Design the moving half of a robot elbow's end stop, 400 a year. It is fixed in the forearm's underside, 54 mm from the elbow's axis, where the casting can take a pocket up to 12 mm deep and 70 mm across the arm. The link's top face passes 6 mm below that underside. In it runs a ring groove from 42 to 62 mm radius, 22 mm deep.

At each end of the swing the piece strikes a urethane buffer that fills the groove from 46.5 to 61.5 mm. Contact must come 7.5° to either side of the piece's centreline, flat on the buffer's radial face. The blow is 57 J and crushes the buffer about 6.8 mm, with some 17 kN at the end.

The blow lands well below its support. The middle of the contact lies 16.5 mm under the forearm, so 17 kN bends the toe with 280 N m. At its root the toe is about 14 mm thick along the blow and 13 mm across it, which gives roughly 640 MPa. Plain carbon steel would bend, so I mill it from 42CrMo4 and harden and temper it to 38 HRC. A 2.3 mm radius eases each root.

The toe is 27 mm long and clears the groove's floor by 1 mm. Its flanks point at the elbow's axis, 7.5° to each side, so they meet the buffers flat.

The foot is a round-ended bar, 64 × 13 × 10 mm, let into the forearm so that the pocket takes the side load. Two 6.6 mm holes, 44 mm apart, take M6 screws; low heads fit in the 6 mm gap above the link.

CAD program (OpenSCAD, mm):

```openscad
// Stop dog. z = 0 is the forearm's underside: the foot lies in it, the toe hangs below.

$fn = 96;
eps = 0.01;

ELBOW_STOP_R = 54;
DOG_L = 64;
DOG_W = 13;
DOG_FOOT_H = 10;
DOG_H = 27;
DOG_HALF = 7.5;
DOG_ROOT = 2.3;
DOG_HOLES = [[0, -22], [0, 22]];
DOG_HOLE_D = 6.6;  // clears M6

module dog_foot() {
    hull()
        for (side = [-1, 1])
            translate([0, side * (DOG_L - DOG_W) / 2])
                circle(d = DOG_W);
}

// Half the toe's width; its flanks point at the elbow's axis, which lies along +x.
function dog_flank(x) = (ELBOW_STOP_R - x) * tan(DOG_HALF);

module dog_toe() {
    translate([0, 0, -DOG_H])
        linear_extrude(DOG_H + eps)
            polygon([for (p = [[-1, -1], [1, -1], [1, 1], [-1, 1]])
                [p[0] * DOG_W / 2, p[1] * dog_flank(p[0] * DOG_W / 2)]]);
}

// Fillet between the +y flank and the foot, running along the flank.
module dog_root() {
    intersection() {
        translate([ELBOW_STOP_R, 0, 0])
            rotate([0, 0, -DOG_HALF])
                translate([-ELBOW_STOP_R - DOG_W, 0, 0])
                    rotate([90, 0, 90])
                        linear_extrude(2 * DOG_W)
                            difference() {
                                translate([-1, -DOG_ROOT])
                                    square(DOG_ROOT + 1);
                                translate([DOG_ROOT, -DOG_ROOT])
                                    circle(DOG_ROOT);
                            }
        cube([DOG_W, DOG_L, 2 * DOG_H], center = true);
    }
}

difference() {
    union() {
        linear_extrude(DOG_FOOT_H)
            dog_foot();
        dog_toe();
        dog_root();
        mirror([0, 1, 0])
            dog_root();
    }
    for (p = DOG_HOLES)
        translate([p[0], p[1], -eps])
            cylinder(d = DOG_HOLE_D, h = DOG_FOOT_H + 2 * eps);
}
```
